Inside the box girders of a heavy rail cart, cross walls keep the section square where most cross beams and ribs bring in load. Design that wall.

- The girder's side plates have inner faces 196 mm apart. Its top and bottom plates are 523 mm apart.
- The worst cross beam brings 208 kN into one side plate. The wall passes half of it, 104 kN, across to the other.
- Continuous weld beads up to 10 mm wide run along the girder's inner corners and must not be interrupted.
- Air must pass from one compartment to the next during welding.
- No access after the girder is closed.
- 1,080 a year.

The wall works in shear between the two side plates. I make it 10 mm S235, filling the 196 x 523 mm space. With the corners taken off, 493 mm of each upright edge is left, so 104 kN gives 104,000 / (493 × 10) = 21 MPa.

Each corner is cut off by 15 mm at 45°. This clears the 10 mm weld beads, so they run through unbroken, and leaves four openings for air. A separate vent hole isn't needed.

With 1,080 a year in one flat outline, laser cutting from nested plate is the natural process. The part is symmetrical both ways, so it can't be fitted the wrong way round.

The part in CadQuery (millimetres):

```python
"""Diaphragm."""

import cadquery as cq

DECK_H = 680
FLANGE_H = 25
DECK_T, WEB_T, CHORD_T, PLATE_T = 12, 12, 20, 10
TOP = FLANGE_H + DECK_H
UNDER = TOP - DECK_T
BOX_W = 220
SOLE_Z = 130
WEB_Z, CHORD_Z = SOLE_Z + CHORD_T, UNDER - CHORD_T

diaphragm = (
    cq.Workplane("XY")
    .box(BOX_W - 2 * WEB_T, CHORD_Z - WEB_Z, PLATE_T)
    .edges("|Z")
    .chamfer(15)  # the snipes pass the long welds and vent the box
)

result = diaphragm
```
